This pad holds a small phone mount on glass or a lacquered table. Heights are from the table, radii from the base's axis, with the mount locked.

- Carried by a primed zinc plate, 27.2 mm across and 1.5 mm thick, underside at 4.3 mm, with through holes for keying and a central stem.
- Locking raises the plate by 2 mm. The unlocked dish must keep little air.
- A coil spring, 10 mm outside, bears on the plate's bare top.
- A rigid ring, radius 24.4 to 26.4 mm, presses down at 1.8 mm.
- A hood lies 1.4 mm above the plate's top.
- The case has a 28.2 mm inner radius and its lower edge at 3.6 mm. It rises 2 mm when unlocked, and the gap must stay hidden. Before locking, a hand presses it back down, which flattens the dish through the spring.
- Vacuum about 50 kPa; 64 N on the stem.
- A fingertip must free it once unlocked.
- 200,000 a year.

The pad must seal, flex by 2 mm and never leave its plate, so I mould it in TPE of 50 Shore A directly over the primed metal. The rubber runs through the plate's holes, with 1.1 mm below the plate and 0.8 mm above. The top stays bare inside a 6.8 mm radius, for the spring.

It is moulded dished, with its crown at 3.2 mm. Unlocked and pressed down by hand, the dish is 1.2 mm deep, so little air remains to spoil the vacuum. A membrane about 1.4 mm thick flexes between the plate and the 1.8 mm sole. The sole's underside rises by 0.3 mm inward, so its outer edge seals first.

A cuff slides inside the case with 0.2 mm of play. It stands 2.4 mm above the case's edge, so 0.4 mm still overlaps when the case rises. A tab 10 mm wide projects 6 mm from the rim. Its underside is 1.8 mm off the table, room for a fingernail but not for a fingertip, so that need is missed as drawn. The tab must project 12 mm and slope up at 45° from 1 mm outside the case. The slope is then 10.8 mm long in plan and brings the end's underside to 1.8 + 10.8 = 12.6 mm, where a fingertip gets under it. The gate is central, which keeps knit lines off the seal.

CAD program (build123d, mm):

```python
"""Suction pad."""

from math import radians, tan
from build123d import *

DRAFT = 1.0
DIE_DRAFT = 1.5
LEAD_IN = 0.3
ROOT = 0.4                      # radius in moulded inside corners
PLAY = 0.1                      # a side, between moulded faces that run or slip together
BASE_R = 30
PAD_H = 3.6
SHELL_WALL = 1.8
LIFT, DISH = 2, 1.2             # the air in the dish that is left at OFF sets the vacuum
CROWN = DISH + LIFT
PAD_R, PAD_EDGE, PAD_DRAFT = 29.8, 1.1, 2
SOLE_R, SOLE_RISE, SOLE_TOP = 24, 0.3, 1.8  # the sole is dished too, so that its outer edge seals first
SKIN, MEMBRANE, COVER = 1.1, 1.4, 0.8
CROWN_R, COVER_R = 15, 6.8
CUFF_R, CUFF_H, CUFF_PLAY = 26.8, 2.4, 0.2  # cuff that slides in the shell and hides the gap when the pad drops
TAB_W, TAB_L, TAB_T = 10, 6, 1.8            # release tab on the back of the rim
DISC_R, DISC_T = 13.6, 1.5
DISC_Z = CROWN + SKIN
DISC_TOP = DISC_Z + DISC_T
KEY_HOLES = ((5.3, 1.8, 4, 45), (8.4, 2.2, 8, 22.5), (11.3, 2.2, 8, 0))     # circle, diameter, count, first angle
STEM_D = 6.2
STEM_AF = 5.3
STEM_TOP = 17.3
STEM_ROOT = 0.6
PIN_Z = 14.8
PIN_HOLE = 3.1
UP = (Align.CENTER, Align.CENTER, Align.MIN)


def lean(height, angle=DRAFT):
    """How far a drafted wall leans over its height."""
    return height * tan(radians(angle))


def circles_at(shape, z):
    """The round edges that lie at a height, smallest first."""
    return shape.edges().filter_by(GeomType.CIRCLE).filter_by_position(Axis.Z, z - 0.001, z + 0.001).sort_by(SortBy.RADIUS)


def stem_section(z, play=0):
    """The lifter's stem at a height: round, with two flats."""
    taper = lean(z - DISC_TOP)
    with BuildSketch(Plane.XY.offset(z)) as section:
        Circle(STEM_D / 2 + play - taper)
        Rectangle(2 * STEM_D, STEM_AF + 2 * (play - taper), mode=Mode.INTERSECT)
    return section.sketch


def make_lifter(cross_hole=True):
    # disc that is moulded into the pad, with the stem that the cam lifts
    with BuildPart() as lifter:
        with Locations((0, 0, DISC_Z)):
            Cone(DISC_R, DISC_R - lean(DISC_T, DIE_DRAFT), DISC_T, align=UP)
        extrude(stem_section(DISC_TOP), amount=STEM_TOP - DISC_TOP, taper=DRAFT)
        fillet(lifter.faces().filter_by(Plane.XY).sort_by(Axis.Z)[1].inner_wires()[0].edges(), STEM_ROOT)
        chamfer(lifter.edges().group_by(Axis.Z)[-1], LEAD_IN)
        # the rubber keys into holes that widen upward
        for circle, diameter, count, first in KEY_HOLES:
            with Locations((0, 0, DISC_Z)), PolarLocations(circle, count, first):
                Cone(diameter / 2 - PLAY, diameter / 2 + PLAY, DISC_T, align=UP, mode=Mode.SUBTRACT)
        if cross_hole:
            with Locations(Location((STEM_D / 2 - lean(PIN_Z - DISC_TOP), 0, PIN_Z), (0, 90, 0))):
                CounterSinkHole(PIN_HOLE / 2, PIN_HOLE / 2 + LEAD_IN, 2 * STEM_D, 90)
    return lifter.part


# It hangs from the lifter alone. The rigid ring only stands on its sole, which stays on the table when the base rocks.
cuff_out, cuff_top = BASE_R - SHELL_WALL - CUFF_PLAY, PAD_H + CUFF_H
lifter = make_lifter()
with BuildPart() as pad:
    with BuildSketch(Plane.XZ):
        Polygon((0, CROWN), (CROWN_R, CROWN), (SOLE_R, SOLE_RISE), (PAD_R - 2 * PAD_EDGE, 0),
                (PAD_R - lean(PAD_H, PAD_DRAFT), 0), (PAD_R, PAD_H),
                (cuff_out, PAD_H), (cuff_out - lean(CUFF_H), cuff_top), (CUFF_R + lean(cuff_top - SOLE_TOP), cuff_top),
                (CUFF_R, SOLE_TOP), (SOLE_R, SOLE_TOP), (CROWN_R + LEAD_IN, CROWN + MEMBRANE),
                (CROWN_R - LEAD_IN, DISC_TOP + COVER), (COVER_R + lean(COVER), DISC_TOP + COVER), (COVER_R, DISC_TOP),
                (0, DISC_TOP), align=None)
    revolve(axis=Axis.Z)
    fillet(circles_at(pad, 0)[-1], PAD_EDGE)
    fillet(circles_at(pad, SOLE_TOP)[-1], ROOT)
    chamfer(circles_at(pad, cuff_top), LEAD_IN)
    # tab at the back, clear of the table: at OFF a fingernail lifts the rim by it and lets the air in
    with BuildSketch(Plane.XY.offset(PAD_H)):
        with Locations((0, PAD_R)):
            SlotOverall(2 * TAB_L, TAB_W, rotation=90)
        Circle(cuff_out, mode=Mode.SUBTRACT)
    extrude(amount=-TAB_T, taper=PAD_DRAFT)
    add(lifter, mode=Mode.SUBTRACT)

result = pad.part
```
